- Guides the post of a spring clamp that holds a syringe; the post slides 45 mm and turns.
- Datum: underside of the aluminium block that holds the bush.
- Hole in the block: 11 mm, running 24 mm up to the floor of a slot into which the clamp's arm sinks.
- Post: ground stainless, 7.95 mm.
- Sheet deck 1 mm below the datum, 1.2 mm thick, with a 14.8 mm hole.
- Spring round the post below: 13.5 mm outside, 11.7 inside. It pushes up on the bush with 9 to 17.5 N and is solid at 17 mm.
- At full lift, a spring seat on the post has risen to 25 mm below the datum and must be stopped there.
- The arm presses 29.5 mm to the side of the post.
- No grease; ethanol runs down the post. 800 a year.

The side load decides this part. With the force 29.5 mm off the axis, a guide of length L jams once friction passes L / 59. The block alone offers 24 mm, which would jam at 0.41. I carry the bush on below the block to 48.5 mm in all, which raises the limit to 0.82.

Acetal slides dry on ground steel and stands ethanol. It turns easily from bar, and 800 a year do not repay a mould.

The upper part is 11.06 mm for a light press into the block, and ends 0.5 mm short of the slot's floor. The 8.15 mm bore gives the post 0.2 mm of play in all before pressing, which closes it a little.

A 14 mm collar, 3 mm high, stops the bush against the block and takes the spring, which only presses it further home. The 11 mm tail centres the spring's coils, and its last 4 mm taper so that they slip on. Its end is the clamp's upper stop.

CAD program (CadQuery, mm):

```python
"""Clamp bush."""

import cadquery as cq

LEAD_IN = 0.3
BUSH_D, BUSH_BORE, BUSH_PRESS, BUSH_L, BUSH_TAIL = 11, 8.15, 0.06, 23.5, 22
COLLAR_D = 14
COLLAR_H = 3


def turned(*points):
    """A solid of revolution about z from (radius, z) corners."""
    return cq.Workplane("XZ").polyline(points).close().revolve(360, (0, 0, 0), (0, 1, 0))


r, fit, bore, end = BUSH_D / 2, (BUSH_D + BUSH_PRESS) / 2, BUSH_BORE / 2, -COLLAR_H - BUSH_TAIL

result = turned((bore, end), (r - 1, end), (r, end + 4), (r, -COLLAR_H), (COLLAR_D / 2, -COLLAR_H), (COLLAR_D / 2, 0),
                (fit, 0), (fit, BUSH_L - 1), (fit - LEAD_IN, BUSH_L), (bore, BUSH_L))
```
